Once an inside micrometer is set in a bore, the user locks its spindle with finger and thumb before lifting it out. The moving jaw has a lug for this, 7.5 mm wide, with an M3 x 0.5 thread right through it. Distances from the spindle's axis: the lug's face is at 13.7 mm, and a loose brass pad, 2.4 mm across, rests on the spindle with its outer end at 7.4 mm. The part to be designed presses that pad. It must release without tools and stay within 20 mm of the axis when locked. Hands and parts are oily. 3,000 a year.

A thumb screw does this directly. It is turned from free-cutting steel 11SMnPb30 and satin chromed.

The length under the head is 7.6 mm. With the pad pressed on the spindle, the head still stands 1.3 mm off the lug, so it can't land first and leave the lock slack. The outer face is then 17.8 mm from the axis.

The head is 7 mm across and 2.8 mm thick, about as wide as the lug. It has 36 straight ridges for oily fingers, and 0.5 mm chamfers on both edges. A 2 mm neck, 2.2 mm across, gives the thread a clean run-out under the head. The remaining 5.6 mm of thread lies wholly within the lug when locked, about 11 pitches.

The model, in CadQuery:

```python
"""Lock screw. It lies along x, with the tip that presses the pad at x = 0 and the head toward +x.
When locked, the tip is 7.4 mm from the spindle's axis, and +x points away from the axis."""

import cadquery as cq

RUN = 0.03
EDGE = 0.3
M3 = 3
UNDERCUT = 0.8
LUG_H = 13.7
TUBE_BORE = 4.8
LOCK_D, LOCK_T, LOCK_EDGE, LOCK_GAP, LOCK_NECK = 7, 2.8, 0.5, 1.3, 2
RIDGES, RIDGE_H = 36, 0.2  # rolled straight knurl, DIN 82 RAA
PAD_L = 5
PAD_Z = (TUBE_BORE - RUN) / 2
LOCK_L = LUG_H + LOCK_GAP - PAD_Z - PAD_L


def section(*points):
    return cq.Workplane("XY").polyline([(x, d / 2) for x, d in points]).close()


def start(x, d, edge=EDGE):
    """A diameter that begins at x with a chamfer."""
    return [(x, d - 2 * edge), (x + edge, d)]


def end(x, d, edge=EDGE):
    """A diameter that ends at x with a chamfer."""
    return [(x - edge, d), (x, d - 2 * edge)]


def step(x, *diameters):
    return [(x, d) for d in diameters]


screw = section(
    (0, 0),
    *start(0, M3),
    *step(LOCK_L - LOCK_NECK, M3, M3 - UNDERCUT),
    (LOCK_L, M3 - UNDERCUT),
    *start(LOCK_L, LOCK_D, LOCK_EDGE),
    *end(LOCK_L + LOCK_T, LOCK_D, LOCK_EDGE),
    (LOCK_L + LOCK_T, 0),
).revolve(360, (0, 0, 0), (1, 0, 0))

grooves = (
    cq.Workplane("YZ", origin=(LOCK_L, 0, 0))
    .polarArray(LOCK_D / 2 + RIDGE_H / 2, 0, 360, RIDGES)
    .polygon(4, 2 * 1.5 * RIDGE_H)
    .extrude(LOCK_T)
)

result = screw.cut(grooves)
```
